Design the filling of a drone's flat fin. It keeps two 0.5 mm skins 4 mm apart, backs what is glued on them, and leaves a way for cables.

Measured up from the foot and forward from the upright trailing edge:

- Skins: 219 mm high, 145 mm long at the foot, 67.5 mm at the top.
- A 4 mm square spar tube, 208 mm long, stands upright 54 mm forward, centred in the height.
- Hinge leaves cover the rear 16 mm of one skin.
- The rudder servo's frame is glued on the same skin, from 33 to 79 mm forward and from 57 to 112 mm high. Its pushrod runs 72 mm high and 22 mm off the skin, and pulls or pushes with up to 43 N.
- A fitting grips the lowest 14 mm, from about 45 mm forward; a cap grips the top 21 mm.
- Up to two 1.5 mm servo leads enter at the foot 36 mm forward. One leaves at 40 mm high, the other at 208 mm.
- Side load is 8 N. Low weight matters, far back on the aircraft.
- A nose strip is glued along the sloping front edge.
- The other edges are exposed outdoors. Six are needed a year.

The core mostly holds distance, so I cut it as a lattice from 4 mm plywood. Laser cutting makes every opening in one pass.

The spar sits in a slot 4.1 mm wide and 209 mm long, which leaves 5 mm of wood at each end. An 8 mm channel centred 36 mm forward is open at the foot and runs up to 214 mm, past the upper lead's exit.

The rear 14 mm stays solid behind the hinge leaves; only their front 2 mm lie over open bays. Between it and the channel two narrow bays take out weight, with a 5 mm bridge between them.

Ahead of the spar there are two larger bays, from 16 to 62 mm and from 80 to 165 mm high. Below and above them the wood is solid, where fitting and cap grip the fin. The 18 mm of wood between them backs the front of the servo's frame, in line with the pushrod. The rod tilts the frame with 43 × 22 = about 950 N mm. The frame's rear rail is not backed and counts for nothing here: it lies lengthwise over the channel, on bare skin. But the frame's lower rail crosses the 21 mm of wood and spar between the channel and the front bays, whose middle lies 23 mm behind that of the front rail. Over these 23 mm the tilt is 950 / 23 = 41 N, on about 200 mm² at either end: 0.2 N/mm², which plywood bears easily. The frame's upper front corner lies over the open bay, on bare skin too. The bays' sloping fronts leave a rim 5.7 mm wide, on which the nose strip is glued. The exposed edges are painted, and the glue faces masked.

CAD program (FreeCAD, mm):

```python
"""Fin core. A lattice with a channel from its foot, in which the servo leads climb."""

import math
import FreeCAD as App
import Part
from FreeCAD import Vector

BOND = 0.1  # glue line
CORE_T = 4
BAR = 5
HINGE_BAR = 14
FIN_ROOT_UP = 14
FIN_H = 219
FIN_ROOT_CHORD = 145
FIN_SWEEP = 19.5
FIN_SPAR_Y = 54
FIN_TIP_CHORD = FIN_ROOT_CHORD - FIN_H * math.tan(math.radians(FIN_SWEEP))
FIN_CHANNEL = 8
RUDDER_ROD_UP = 86
HINGE_GAP = 4
LEAD_EXIT = (32, 38)


def window(x, y, radius):
    """A rounded rectangle between the limits x and y."""
    return rounded_polygon([(x[0], y[0]), (x[1], y[0]), (x[1], y[1]), (x[0], y[1])], radius)


def polygon(corners):
    points = [Vector(x, y, 0) for x, y in corners]
    face = Part.Face(Part.makePolygon(points + points[:1]))
    return face.extrude(Vector(0, 0, CORE_T))


def rounded_polygon(corners, radius):
    solid = polygon(corners)
    upright = [e for e in solid.Edges if e.BoundBox.ZLength > CORE_T / 2]
    return solid.makeFillet(radius, upright)


FIN_LEAD = (LEAD_EXIT[1] - HINGE_GAP / 2, RUDDER_ROD_UP - LEAD_EXIT[0] - FIN_ROOT_UP)
FIN_OUTLINE = [(0, 0), (FIN_ROOT_CHORD, 0), (FIN_TIP_CHORD, FIN_H), (0, FIN_H)]
FIN_SPAR_L = FIN_H - 2 * BAR - 1

rear = FIN_SPAR_Y + CORE_T / 2 + BAR
part = polygon(FIN_OUTLINE)
slot_w, slot_l = CORE_T + BOND, FIN_SPAR_L + 1
cuts = [
    Part.makeBox(slot_w, slot_l, CORE_T, Vector(FIN_SPAR_Y - slot_w / 2, (FIN_H - slot_l) / 2, 0)),
    window((FIN_LEAD[0] - FIN_CHANNEL / 2, FIN_LEAD[0] + FIN_CHANNEL / 2), (-BAR, FIN_H - BAR), 3),
]
for low, high in ((16, 62), (80, 165)):
    front = [FIN_ROOT_CHORD - 6 - v * math.tan(math.radians(FIN_SWEEP)) for v in (low, high)]
    cuts.append(rounded_polygon([(rear, low), (front[0], low), (front[1], high), (rear, high)], 3))
for low, high in ((BAR, 100), (105, FIN_H - BAR)):
    cuts.append(window((HINGE_BAR, FIN_LEAD[0] - FIN_CHANNEL / 2 - BAR), (low, high), 3))

result = part.cut(cuts).removeSplitter()
Part.show(result)
```
